Film is slit by thin razors whose points dip into a grooved roller. Each razor needs a holder that slides along a round 35 mm bar and is fixed by hand with a star knob on an M6 × 16 stud. The razor is 0.4 mm thick and 18 mm wide. Measured from the bar's axis it starts at 34 mm, has a 5.2 mm screw hole at 46 mm and ends in its point at 70 mm. It must lie flat against one side of the holder. Cuts may be set as close as 35 mm; the knob is 32 mm across, and the head of the razor's M5 screw stands out 5 mm. Film may pull on the point with 20 N. With six on each machine, 360 are needed a year.

The holder is a flat drop-shaped plate, 15 mm thick. With the razor and its screw head it takes 20.4 mm of the bar, so the 32 mm knob alone decides how close two cuts can stand.

The 35.1 mm bore slides freely on the bar. Round it stands a rim of 27 mm radius, which leaves 9.4 mm of metal for the M6 thread opposite the razor. A 1 Nm twist of the knob presses with roughly 800 N. At friction of 0.15 on both sides of the bar that holds about 4 Nm, against 20 N × 70 mm = 1.4 Nm from the film.

The nose tapers to 11 mm radius round a tapped M5 hole at 46 mm. It ends at 57 mm, so the last 13 mm of the razor stand free.

Aluminium 6061 is light to slide and doesn't rust. The outline is laser-cut, the bore and threads are machined, and the metal stays bare.

The model, in CadQuery:

```python
"""Razor holder."""

import math
import cadquery as cq


def polar(r, angle, about=(0, 0)):
    return (about[0] + r * math.cos(math.radians(angle)), about[1] + r * math.sin(math.radians(angle)))


axle_d = 35
clamp_w = 15
clamp_r = 27
razor_screw = 46
razor_r = 11


def clamp_bore(body):
    """Slides on a 35 bar, and is locked by an M6 knob."""
    bar = cq.Workplane("XY").circle((axle_d + 0.1) / 2).extrude(clamp_w)
    knob = cq.Workplane("YZ", origin=(0, 0, clamp_w / 2)).circle(6 / 2).extrude(-clamp_r)
    return body.cut(bar).cut(knob)


def make_razor_holder():
    # direction in which the taut sides touch both circles
    normal = math.degrees(math.acos((clamp_r - razor_r) / razor_screw))
    screw = (razor_screw, 0)
    body = (
        cq.Workplane("XY")
        .moveTo(*polar(clamp_r, -normal))
        .lineTo(*polar(razor_r, -normal, screw))
        .threePointArc((razor_screw + razor_r, 0), polar(razor_r, normal, screw))
        .lineTo(*polar(clamp_r, normal))
        .threePointArc((-clamp_r, 0), polar(clamp_r, -normal))
        .close()
        .extrude(clamp_w)
    )
    body = clamp_bore(body)
    return body.cut(cq.Workplane("XY").center(*screw).circle(5 / 2).extrude(clamp_w))


result = make_razor_holder()
```
